Each of two safety scanners hangs at a corner of a robot's chassis plate, with its underside 2 mm above the plate's top face, and needs a firm mount. The front one reaches out past the plate's edge; the rear one hangs largely over the plate. Heights are from the plate's top face; distances inward are from the scanner's flat, upright back.

1. The scanner weighs 1.2 kg. Its back has four M5 threads, 44 mm apart across and 50 in height, centred 104 mm up.
2. An 18 mm way for its plug is needed in the middle of these four.
3. The plate has two M5 threads, 24 mm inward and 44 mm apart.
4. The mount passes an opening in a plastic ledge, 80 mm wide.
5. The scan plane must stay level, through shocks of 3 g.
6. The scanner is fitted to its mount on the bench, and the mount is then screwed down from above.

The yearly need is 600.

The scanner hangs clear of the plate and its threads face inward, so a plain angle fits: an upright against the scanner's back and a foot that runs inward over the plate. It is laser-cut from 3 mm S235, with one bend.

At 3 g the scanner pulls with 35 N. About 100 mm above the bend that is 3.5 N m, and a section 70 mm wide and 3 mm thick sees 34 MPa. A thinner sheet would also hold, but would let the scan plane nod more.

The width of 70 mm leaves 5 mm on each side in the ledge's opening. The upright reaches 142 mm above the plate, 13 mm past the upper screws. The foot is 40 mm long, and its two 5.5 mm holes lie clear of the upright, so a key reaches the screws from above. An 18 mm hole lets the plug through.

The part in FreeCAD (millimetres):

```python
"""Scanner bracket.

The origin lies 2 mm above the plate's top face and 50 mm outward from the scanner's back; x points outward and z up.
"""

import math
import FreeCAD as App
import Part
from FreeCAD import Vector


def sind(angle):
    return math.sin(math.radians(angle))


def cosd(angle):
    return math.cos(math.radians(angle))


def grid(x, y):
    """The corners of a rectangle about the origin."""
    return [(i * x / 2, j * y / 2) for i in (-1, 1) for j in (-1, 1)]


def pair(x, y):
    return [(x, -y), (x, y)]


def facing(x, y, z, heading):
    """A place whose z axis lies level and points along the heading, and whose y axis points up."""
    x_dir = Vector(-sind(heading), cosd(heading), 0)
    z_dir = Vector(cosd(heading), sind(heading), 0)
    return App.Placement(Vector(x, y, z), App.Rotation(x_dir, Vector(0, 0, 1), z_dir, "ZXY"))


CLEAR = {3: 3.4, 4: 4.5, 5: 5.5, 6: 6.6}  # ISO 273 medium clearance holes
CHASSIS_Z, CHASSIS_T = 155, 6
CHASSIS_TOP = CHASSIS_Z + CHASSIS_T
SHEET = 3
SCANNER_Z = 163
SCANNER_BACK = 50
OPTICS_H = 54
SCANNER_H = 150
SCANNER_HOLES = grid(44, 50)
SCANNER_BRACKET, SCANNER_FOOT, SCANNER_PLUG = (70, 40, 140), pair(-74, 22), 18  # bracket: width, foot, top
SCANNER_FACE = facing(-SCANNER_BACK, 0, (OPTICS_H + SCANNER_H) / 2, 180)


def folded(start, back, floor, top, thickness, y):
    """The section of a bent sheet about its middle line; the inside radius is one thickness."""
    half = thickness / 2
    bend = Vector(back - 1.5 * thickness, y, floor + 1.5 * thickness)
    middle = Vector(cosd(45), 0, -sind(45))
    a = Vector(start, y, floor - half)
    b = Vector(bend.x, y, floor - half)
    c = Vector(back + half, y, bend.z)
    d = Vector(back + half, y, top)
    e = Vector(back - half, y, top)
    f = Vector(back - half, y, bend.z)
    g = Vector(bend.x, y, floor + half)
    h = Vector(start, y, floor + half)
    curves = [
        Part.LineSegment(a, b),
        Part.Arc(b, bend + middle * (2 * thickness), c),
        Part.LineSegment(c, d),
        Part.LineSegment(d, e),
        Part.LineSegment(e, f),
        Part.Arc(f, bend + middle * thickness, g),
        Part.LineSegment(g, h),
        Part.LineSegment(h, a),
    ]
    return Part.Face(Part.Wire([curve.toShape() for curve in curves]))


def drill(place, x, y, radius):
    """A cutter through the sheet at a point of the place."""
    cutter = Part.makeCylinder(radius, 4 * SHEET, Vector(x, y, -2 * SHEET))
    return cutter.transformed(place.toMatrix())


def make_scanner_bracket():
    width, foot, top = SCANNER_BRACKET
    back, floor = -SCANNER_BACK - SHEET / 2, CHASSIS_TOP - SCANNER_Z + SHEET / 2
    section = folded(-SCANNER_BACK - foot, back, floor, top, SHEET, -width / 2)
    bracket = section.extrude(Vector(0, width, 0))
    holes = [drill(App.Placement(), x, y, CLEAR[5] / 2) for x, y in SCANNER_FOOT]
    holes.append(drill(SCANNER_FACE, 0, 0, SCANNER_PLUG / 2))
    holes += [drill(SCANNER_FACE, x, y, CLEAR[5] / 2) for x, y in SCANNER_HOLES]
    return bracket.cut(holes)


result = make_scanner_bracket()
Part.show(result)
```
